A thick bundle of air tubes ends beside the hand grip of a lifting tool. This part ties the end of its conduit to the valve block there, so that the small fittings carry no pull. Distances run outward from the block's inner end; heights count from the grip's axis.

- Block: a flat side face with two M5 threads, at 7 and 19 mm, both at height −20.
- Conduit clip: one M4 screw at −44 mm, height −87. The clip has a 12 mm wide foot and sits level with the block's face, on the block's side.
- Load: 100 N in any direction if the conduit catches.
- It moves with the handle, close to the operator's knuckles.
- One for each tool, ten a year.

Both fixings lie in one plane, so a flat strip is enough and nothing has to be bent. It is cut by laser from 5 mm S355.

The strip runs level past the end of the block, then slopes down to the clip. It is 18 mm wide, 3 mm more than the clip's foot on each side, and both ends are fully round because hands pass close by. That rounds the outline only, and a laser leaves the edges along both faces sharp enough to cut a knuckle, so they are broken by 0.5 mm all round.

A sideways pull of 100 N acts 76 mm from the corner where the slope begins. It makes 7.6 N m over 74 mm³, or about 100 MPa. The nearer screw hole sees as much in bending and some twist on top, which S355 carries. Two 5.5 mm holes take the M5 screws, and the pair stops the strip from turning. The clip's M4 thread is cut straight into the 5 mm thickness, so no nut is needed.

The part in CadQuery (millimetres):

```python
"""Conduit stay."""

import math

import cadquery as cq

CLEAR = {4: 4.5, 5: 5.5, 6: 6.6, 8: 9, 10: 11, 12: 13.5}
STAY_T = 5
STAY_SCREWS = [(7, -20), (19, -20)]
STAY_CLIP = (-44, -87)
STAY_W = 18
EDGE_BREAK = 0.5  # hands pass close by, and a laser leaves sharp edges


def polar(centre, radius, angle):
    return (centre[0] + radius * math.cos(angle), centre[1] + radius * math.sin(angle))


# The spine runs level from the end screw, then bends down to the clip
end = STAY_SCREWS[1]
corner = (-STAY_W / 2, end[1])
turn = math.atan2(corner[1] - STAY_CLIP[1], corner[0] - STAY_CLIP[0])
bend = (corner[0] + STAY_W * math.tan(turn / 2), corner[1] - STAY_W)
up = math.pi / 2
side = up + turn
middle = up + turn / 2

half = STAY_W / 2
outer = STAY_W + half
inner = STAY_W - half

stay = (
    cq.Workplane("XY")
    .moveTo(end[0], end[1] + half)
    .lineTo(*polar(bend, outer, up))
    .threePointArc(polar(bend, outer, middle), polar(bend, outer, side))
    .lineTo(*polar(STAY_CLIP, half, side))
    .threePointArc(polar(STAY_CLIP, half, side + up), polar(STAY_CLIP, -half, side))
    .lineTo(*polar(bend, inner, side))
    .threePointArc(polar(bend, inner, middle), polar(bend, inner, up))
    .lineTo(end[0], end[1] - half)
    .threePointArc((end[0] + half, end[1]), (end[0], end[1] + half))
    .close()
    .extrude(STAY_T)
    .faces("|Z")
    .edges()
    .chamfer(EDGE_BREAK)
)

stay = (
    stay.faces(">Z")
    .workplane(origin=(0, 0, STAY_T))
    .pushPoints(STAY_SCREWS)
    .hole(CLEAR[5])
)
stay = (
    stay.faces(">Z")
    .workplane(origin=(0, 0, STAY_T))
    .pushPoints([STAY_CLIP])
    .hole(4)
)

result = stay
```
